The open frame of a 115 kg bench machine sways from front to back, which is the direction in which its wafers stand only millimetres apart. Each side needs a brace between its front and rear post.
- Posts: aluminium, 30 square, 598 long, 425 apart between centres, bolted to a base plate and a top plate.
- Place: on the posts' outer faces. A hood comes down outside and leaves 12, fastener heads included.
- On the right side two electrical bays fill the space up to 248 above the base plate.
- Load: 113 N a side along the depth, when the machine is stopped at 0.2 g on a fork (115 × 9.81 × 0.2 / 2).
- The brace must also set its two posts parallel.
- Dry room, 15 to 35 °C.
- 80 a year, two to a machine.

What sways is the free length of the posts, so the brace takes as much of it as the bays allow. It is 310 high and starts 265 above the base plate, 17 over the bays. With 56 N on each post and rigid ends, the top then moves 56 × 265³ / (12 × 69,000 × 67,500) = 0.02 mm; over the full 598 it would be 0.21.

It is a flat aluminium sheet, 451 × 310 × 4, laser-cut. With M5 cap heads it stands 9 out of the posts, inside the 12. A border and two crossing diagonals, all 30 wide, keep the rectangle from shearing. The four windows between them halve the weight, from 1.5 to about 0.75 kg.

Three M5 screws hold each post, 140 apart. They can't set the posts parallel: a 5.5 hole leaves an M5 screw 0.25 each way, so by the screws alone each post could lean by 0.5 over the 280 between its outer screws. Four steel parallel pins, 4 × 12, do it instead. They are pressed into the brace, flush with its outer face, and stand 8 out of its inner one, level with the outer screws. There they touch the sides of the posts that face each other, and set the gap to 395 both above and below. Their holes are reamed after the laser, each within 0.05 of its place, so a post can lean by no more than 0.1 over the 280. With these screws and the posts' screws in the top plate slack, the posts are clamped against the pins; once tightened, the brace keeps them so. Outline and holes are symmetrical, so one piece serves both sides, turned so that its pins point inward.

CAD program (build123d, mm):

```python
"""Side brace, about its own middle, which lies 420 above the base plate; y runs to the rear, z up."""

import math
from build123d import *

X = Vector(1, 0, 0)
Y = Vector(0, 1, 0)
MID = Align.CENTER
MIN = Align.MIN
ABOVE = (MID, MID, MIN)
CUT = Mode.SUBTRACT
SIDES = (-1, 1)


def row(count, pitch, middle=0):
    return [middle + (k - (count - 1) / 2) * pitch for k in range(count)]


CAP = "Cap screw"
FLAT = "Countersunk screw"
CLEARANCE = {3: 3.4, 4: 4.5, 5: 5.5, 6: 6.6, 8: 9}
COUNTERBORE = {3: 6.5, 4: 8, 5: 10, 6: 11, 8: 17}
FLAT_HEAD = 2.24  # times the thread's diameter


class Bolts:
    """A set of like screws. The points lie on the face of the tapped piece, and way is where the screws point."""

    def __init__(self, kind, d, length, grip, way, points, sink=0, through=0):
        self.kind = kind
        self.d = d
        self.length = length
        self.grip = grip  # what is clamped under the head
        self.way = way
        self.points = points
        self.sink = sink  # depth of the counterbore
        self.through = through  # thickness of a piece that is tapped right through


DEPTH = 550
WALL = 10
BASE_Z = 40  # the base plate's top face, over the floor
POST, POST_X = 30, 375
FRONT_POSTS = [Vector(s * POST_X, 100, BASE_Z) for s in SIDES]
REAR_POSTS = [Vector(s * POST_X, DEPTH - WALL - POST / 2, BASE_Z) for s in SIDES]
BRACE_L, BRACE_H, BRACE_T, BRACE_BAR = REAR_POSTS[0].Y - FRONT_POSTS[0].Y + 26, 310, 4, 30  # they keep the frame from swaying along the wafers' pitch
BRACES = {s: Vector(s * (POST_X + (POST + BRACE_T) / 2), (FRONT_POSTS[0].Y + REAR_POSTS[0].Y) / 2, 460) for s in SIDES}
BRACE_BOLTS = {s: Bolts(CAP, 5, 12, BRACE_T, -X * s, [Vector(at.X - s * BRACE_T / 2, posts[0].Y, z) for posts in (FRONT_POSTS, REAR_POSTS) for z in row(3, 140, at.Z)])
               for s, at in BRACES.items()}
PIN_D, PIN_SEAT = 4, 3.98  # parallel pins 4 x 12, and the reamer for their press fit
# from the brace's middle: the posts' facing sides lie against these pins, which set them parallel; each hole within 0.05 of its place
BRACE_PINS = [Vector(-BRACE_T / 2, y, z) for y in row(2, REAR_POSTS[0].Y - FRONT_POSTS[0].Y - POST - PIN_D) for z in row(2, 280)]


def facing(point, way, x_dir=None):
    """A place whose z axis points along way."""
    return Plane(point, x_dir=x_dir or (Y if abs(Vector(way).X) > 0.5 else X), z_dir=way).location


def bore(points, way, d, depth):
    with Locations(*[facing(p, way) for p in points]):
        Cylinder(d / 2, depth, align=ABOVE, mode=CUT)


def clearance_holes(origin, *sets):
    for b in sets:
        seats = [p - origin - b.way * b.grip for p in b.points]
        bore(seats, b.way, CLEARANCE[b.d], b.grip)
        if b.sink:
            bore(seats, -b.way, COUNTERBORE[b.d], b.sink)
        if b.kind == FLAT:
            with Locations(*[facing(p, b.way) for p in seats]):
                Cone(FLAT_HEAD * b.d / 2, b.d / 2, (FLAT_HEAD - 1) * b.d / 2, align=ABOVE, mode=CUT)


wide, high = BRACE_L - 2 * BRACE_BAR, BRACE_H - 2 * BRACE_BAR
with BuildPart() as brace:
    with BuildSketch(Plane.YZ):
        RectangleRounded(BRACE_L, BRACE_H, 5)
    extrude(amount=BRACE_T / 2, both=True)
    with BuildSketch(Plane.YZ) as windows:
        Rectangle(wide, high)
        for s in SIDES:
            Rectangle(2 * wide, BRACE_BAR, rotation=s * math.degrees(math.atan2(high, wide)), mode=CUT)
        fillet(windows.vertices(), 8)
    extrude(amount=BRACE_T, both=True, mode=CUT)
    clearance_holes(BRACES[1], BRACE_BOLTS[1])
    bore(BRACE_PINS, X, PIN_SEAT, BRACE_T)

result = brace.part
```
